An emergency pinger, 60 mm in diameter, 280 mm long and 1.6 kg, stands upright behind a flat bulkhead in a deep-towed body. Two identical holders grip it 60 mm above and below its middle; four are needed a year. The pinger's axis is 40 mm from the bulkhead's face. At each holder the bulkhead has two M8 tapped holes, 42 mm to either side of that axis. Foam, which unbolts, leaves a recess 124 mm wide and 100 mm deep. A hoop stands 19 mm out from the bulkhead's face, 113 mm above the pinger's top, and lead weights lie 170 mm below its foot. The pinger must come out for new batteries, its painted case must not be scratched, and a crane snatch reaches 2.5 g in seawater.

The load is slight: 1.6 × 9.81 × 2.5 = 39 N over two holders. Acetal does not corrode and is kind to paint, so a 20 mm sheet, cut by water jet and then drilled through its edge, makes a one-piece collar.

It measures 80 x 108 mm round a 60 mm bore. Half the 80 mm puts the pinger's axis 40 mm from the bulkhead, with 10 mm of wall in front and behind. A 2 mm slit runs from the bore out through one side only. The screw on the solid side fixes the collar; the one across the slit draws it shut on the case. Loosening that screw slackens the grip, but the pinger can't slide out while the collars stay put: it would have to move 140 + 60 + 10 = 210 mm, and the hoop stops it about halfway up, the weights after 170 mm at most on the way down. For new batteries the foam comes off first, as it leaves only 10 mm behind the screws' heads, too little for a key. Then all four screws come out, and the pinger is drawn straight back with its collars, which slide off it on the bench. The 9 mm screw holes keep 7.5 mm from the bore and from the outer ends.

The part in FreeCAD (millimetres):

```python
"""Pinger clamp. A slit collar: one screw fixes it, the other draws it shut."""

import FreeCAD as App
import Part
from FreeCAD import Vector

PINGER_D = 60
PINGER_CLAMP = (80, 108, 20)
PINGER_SLIT = 2
PINGER_BOLT_Y = 42
CLEAR = {2.5: 2.7, 3: 3.4, 4: 4.5, 5: 5.5, 6: 6.6, 8: 9, 10: 11, 20: 21}

length, width, height = PINGER_CLAMP

clamp = Part.makeBox(length, width, height, Vector(-length / 2, -width / 2, -height / 2))
corners = [e for e in clamp.Edges if abs(e.Vertexes[0].Z - e.Vertexes[-1].Z) > height / 2]
clamp = clamp.makeFillet(PINGER_SLIT, corners)

bore = Part.makeCylinder(PINGER_D / 2, height + 2, Vector(0, 0, -height / 2 - 1))
slit = Part.makeBox(PINGER_SLIT, width, height + 2, Vector(-PINGER_SLIT / 2, 0, -height / 2 - 1))
clamp = clamp.cut(bore).cut(slit)

for side in (-1, 1):
    start = Vector(-length / 2 - 1, side * PINGER_BOLT_Y, 0)
    clamp = clamp.cut(Part.makeCylinder(CLEAR[8] / 2, length + 2, start, Vector(1, 0, 0)))

result = clamp.removeSplitter()
Part.show(result)
```
